Please design the cover over a servo motor's encoder, which also carries the feedback socket. Datum is the motor's rear face on the axis, seen from behind.

- On that face: a centring deck 55.95 mm across and 1.5 high, an O-ring in a groove just outside it, and four M2.5 threads at radius 34.5 on the diagonals.
- Inside: a steel cup 53 mm across and 12.5 deep, glued in, its floor 14.5 behind the datum. A window in its side, 9 wide and 6 high along the axis, centred 13.5 to the right and 8.5 behind the datum, lets the socket's wires through.
- Socket: base 21 x 13, centred 13.5 to the right and 9 behind the datum, seated 42 above the axis. Two M2 screws 16.6 apart, four thin wires and 3 mm solder tails go inwards.
- Keep clear: 10 mm screw heads passing along the corners on a 90 mm circle. Length up to 25 mm.

It gets splashed (IP65) and sees about 95 C. We build 30,000 motors a year.

A round cup with a raised seat on one side, at this volume, is a moulding. PBT-GF30 stands the heat and stays stiff enough to press an O-ring.

The cup is 62 mm across and 17 long, with side walls of about 3 mm and a 2.5 mm floor. It pulls straight off its open end. A pedestal 22 mm wide rises to the socket's level. One slide forms what lies across the pull: the wire duct and two holes for M2 heat-set inserts, since screws cut into plastic would not last. Pockets core the pedestal out to avoid a thick lump.

Four ears, 3.5 mm thick, take the M2.5 screws. Their flat tops seat washers, which spread the heads' load on the plastic; beside one ear the pedestal is cut back to clear its washer. The ears end at radius 38, so the mounting screws' heads, which reach in to radius 40, still pass.

The part in CadQuery (millimetres):

```python
"""Encoder cap. The motor's rear face lies at z = 90 (BODY_END); z runs away from the motor, y up to the socket, and x to the right as seen from behind."""

import math
import cadquery as cq

HOUSING_L = 85
SHIELD_T = 5
LENGTH = 107
BODY_END = HOUSING_L + SHIELD_T
DECK_D = 56
CAP_D, CAP_WALL, CAP_EDGE, CAP_DRAFT = 62, 2.5, 2, 1.5
EAR_R, EAR_D, EAR_T = 34.5, 7, 3.5
EAR_ANGLES = (45, 135, 225, 315)
CAP_WASHER = (6, 2.7, 0.5)  # ISO 7089: spreads the head's load on the plastic
PEDESTAL_W, PEDESTAL_Y, PEDESTAL_END = 22, 42, 106
INSERT_D, INSERT_L = 3, 4  # M2 heat-set inserts
SIGNAL_X, SIGNAL_Z = 13.5, 99
SIGNAL_SCREW_SPAN = 16.6
SIGNAL_WINDOW = (8, 6)
WINDOW_R = 2
METRIC = {2: (0.4, 1.6, 2.4), 2.5: (0.45, 2.05, 2.9), 3: (0.5, 2.5, 3.4), 6: (1, 5, 6.6)}


def tan(angle):
    return math.tan(math.radians(angle))


def polar(radius, angle):
    return radius * math.cos(math.radians(angle)), radius * math.sin(math.radians(angle))


def turned(corners, edge):
    """A profile of (radius, z) corners revolved about z, its top edge rounded."""
    body = cq.Workplane("XZ").polyline(corners).close().revolve(360, (0, 0, 0), (0, 1, 0))
    return body.faces(">Z").edges().fillet(edge)


SCREEN_Z = LENGTH - CAP_WALL
CAP_ROOM = [(0, BODY_END), (DECK_D / 2 + 0.4, BODY_END), (DECK_D / 2 + 0.1, BODY_END + 0.3), (DECK_D / 2 - 0.4, SCREEN_Z), (0, SCREEN_Z)]


def cap_ducts():
    """What the mould's slide forms: the duct for the encoder's wires, and the holes for the socket's inserts."""
    window = cq.Sketch().rect(SIGNAL_WINDOW[0] + 0.4, SIGNAL_WINDOW[1] + 0.4).vertices().fillet(WINDOW_R)
    origin = (SIGNAL_X, PEDESTAL_Y, SIGNAL_Z)
    duct = cq.Workplane("XZ", origin=origin).placeSketch(window).extrude(PEDESTAL_Y / 2 + 1, taper=1)
    inserts = (
        cq.Workplane("XZ", origin=origin)
        .rarray(SIGNAL_SCREW_SPAN, 1, 2, 1)
        .circle(INSERT_D / 2)
        .extrude(INSERT_L + 1)
    )
    return duct.union(inserts)


def cap_pockets():
    # They core the pedestal out, under the duct and beside it
    under = SIGNAL_Z - SIGNAL_WINDOW[1] / 2 - CAP_WALL - BODY_END
    beside = PEDESTAL_END - CAP_WALL - BODY_END
    between = SIGNAL_WINDOW[0] + 4
    width = PEDESTAL_W - 4
    pockets = (
        cq.Workplane("XY", origin=(SIGNAL_X, PEDESTAL_Y - CAP_WALL - 6, BODY_END))
        .rect(width, 12)
        .extrude(under, taper=1)
    )
    for side in (-1, 1):
        x = SIGNAL_X + side * (width + between) / 4
        pocket = (
            cq.Workplane("XY", origin=(x, PEDESTAL_Y - INSERT_L - 2.5 - 6, BODY_END))
            .rect((width - between) / 2, 12)
            .extrude(beside, taper=1)
        )
        pockets = pockets.union(pocket)
    # The cap's wall and the first ear's surround stay solid
    wall = cq.Workplane("XY", origin=(0, 0, BODY_END)).circle(CAP_D / 2).extrude(LENGTH - BODY_END, taper=-1)
    ear = (
        cq.Workplane("XY", origin=(*polar(EAR_R, EAR_ANGLES[0]), BODY_END))
        .circle(EAR_D / 2 + 2)
        .extrude(LENGTH - BODY_END, taper=-1)
    )
    return pockets.cut(wall).cut(ear)


height = LENGTH - BODY_END
cap = turned([(0, BODY_END), (CAP_D / 2, BODY_END), (CAP_D / 2 - height * tan(CAP_DRAFT), LENGTH), (0, LENGTH)], CAP_EDGE)

# The pedestal, cut flat where the socket sits
pedestal = (
    cq.Workplane("XY", origin=(SIGNAL_X, PEDESTAL_Y - 14, BODY_END))
    .rect(PEDESTAL_W + 0.4, 32)
    .extrude(PEDESTAL_END - BODY_END, taper=CAP_DRAFT)
)
beyond = cq.Workplane("XZ", origin=(SIGNAL_X, PEDESTAL_Y, BODY_END)).rect(2 * PEDESTAL_W, 4 * height).extrude(-10)
cap = cap.union(pedestal.cut(beyond))

# Ears, with room for the washer beside the pedestal
ears = (
    cq.Workplane("XY", origin=(0, 0, BODY_END))
    .polarArray(EAR_R - 2, EAR_ANGLES[0], 360, len(EAR_ANGLES))
    .slot2D(4 + EAR_D, EAR_D)
    .extrude(EAR_T, taper=CAP_DRAFT)
)
washer_room = (
    cq.Workplane("XY", origin=(0, 0, BODY_END + EAR_T))
    .transformed(rotate=(0, 0, EAR_ANGLES[0]))
    .center(EAR_R, -3)
    .slot2D(6 + CAP_WASHER[0] + 0.4, CAP_WASHER[0] + 0.4, 90)
    .extrude(height - EAR_T, taper=-CAP_DRAFT)
)
screw_holes = (
    cq.Workplane("XY", origin=(0, 0, BODY_END))
    .polarArray(EAR_R, EAR_ANGLES[0], 360, len(EAR_ANGLES))
    .circle(METRIC[2.5][2] / 2)
    .extrude(EAR_T + 1)
)
cap = cap.union(ears).cut(washer_room).cut(screw_holes)

cap = cap.cut(turned(CAP_ROOM, 1.5)).cut(cap_ducts()).cut(cap_pockets())

result = cap
```
